If the turning drive of a large robot runs away, a slide in its base is driven against a fixed cover. Between them, one of these parts must absorb the blow. There is one for each direction, so 800 a year.

- It stands on a flat upright face of the slide, 41 mm wide, and is carried along by it.
- An M6 thread in the slide lies 12 mm from that face, pointing up.
- It moves in a slot 50 mm wide, on a radius of 187 mm. The cover round the slot is 30 mm thick. The slot's ends point at the centre of that radius, and lie 17° off square to the part's length when they meet it.
- Free length: up to 110 mm.
- The motor's full torque, 18 kN here, must leave it unharmed.
- A runaway brings 3.7 kJ, with the motor's torque cut off. The slide may move 75 mm while stopping, and the part may be spent.

Stopping 3.7 kJ in under 75 mm takes a steady force of about 50 kN or more. Rubber or a spring would build up force late and throw the arm back. A thin steel tube folds at a nearly even load and keeps the energy, so this is a crush tube.

I saw it from 30 × 30 × 2 mm S235 tube. Its inner and outer walls are 100 mm long, and its free end comes to a blunt point, 104.6 mm from the slide. The section is 214 mm², and 179 mm² at the screw holes, so 18 kN spread evenly gives about 100 MPa there. But the end of the slot lies 17° off a square end and would at first meet the inner wall alone. That wall has 54 mm², so 18 kN would give about 330 MPa, and S235 yields at 235 MPa: the motor's full torque would dent the tube. So the free end is cut back by 17° from its middle to either side, which makes 4.6 mm at the walls. Its inner half then lies flat against the slot's end. The outer half is cut alike, so that one tube serves both directions. Half the section is 107 mm², so 18 kN then gives about 170 MPa at the end, and up to about 200 MPa at the screw holes, as the load is off centre. The slot's end pushes at 17° to the tube's length, and without friction the thrust would pass beside the tube's foot. Friction of 0.1, as for oiled steel, brings it to 10 mm from the foot's middle, which gives about 180 MPa there. The tube still starts to fold on its inner side, well below 44 kN. One slant across the whole end would make the first fold harder, and would call for a left and a right tube. The 18 kN and the first fold are both to be tested. I estimate that it folds at 44 kN and has 73 mm of stroke; with friction in the slide, that should stop the arm in about 66 mm. This is to be tested.

The 30 mm height matches the cover's thickness, so nearly the whole height of the end can bear. One M6 screw holds the tube through its lower wall, and an 11 mm hole above lets the head in.

The part in CadQuery (millimetres):

```python
"""Swing buffer."""

import math
import cadquery as cq

CLEARANCE = {3: 3.4, 4: 4.5, 5: 5.5, 6: 6.6, 8: 9, 10: 11, 12: 13.5, 16: 17.5, 20: 24}
COUNTERBORE = {5: 10, 6: 11, 8: 15, 10: 18, 12: 20, 16: 26}
SWING_BUFFER = (30, 2, 4, 100, 12)  # square tube: side, wall, corner, length of its inner and outer walls, and its screw from the slide's upright face
BUFFER_SLANT = 17  # degrees; the free end falls back so much to either side of its middle, and its inner half lies flat on the slot's end


def make_swing_buffer():
    """It lies on z = 0 and runs along x from the slide's upright face."""
    side, wall, corner, length, screw = SWING_BUFFER
    point = side / 2 * math.tan(math.radians(BUFFER_SLANT))  # how far the middle stands out beyond the walls
    section = cq.Workplane("YZ", origin=(0, 0, side / 2))
    inside = (
        section.rect(side - 2 * wall, side - 2 * wall)
        .extrude(length + point)
        .edges("|X")
        .fillet(corner - wall)
    )
    tube = (
        cq.Workplane("YZ", origin=(0, 0, side / 2))
        .rect(side, side)
        .extrude(length + point)
        .edges("|X")
        .fillet(corner)
        .cut(inside)
    )
    slanted = (
        cq.Workplane("XY")
        .polyline([(0, -side), (length - point, -side), (length + point, 0), (length - point, side), (0, side)])
        .close()
        .extrude(2 * side)
    )
    # way for the screw's head
    way = cq.Workplane("XY", origin=(screw, 0, side)).circle(COUNTERBORE[6] / 2).extrude(-2 * wall)
    # screw
    hole = cq.Workplane("XY", origin=(screw, 0, 0)).circle(CLEARANCE[6] / 2).extrude(wall)
    return tube.intersect(slanted).cut(way).cut(hole)


result = make_swing_buffer()
```
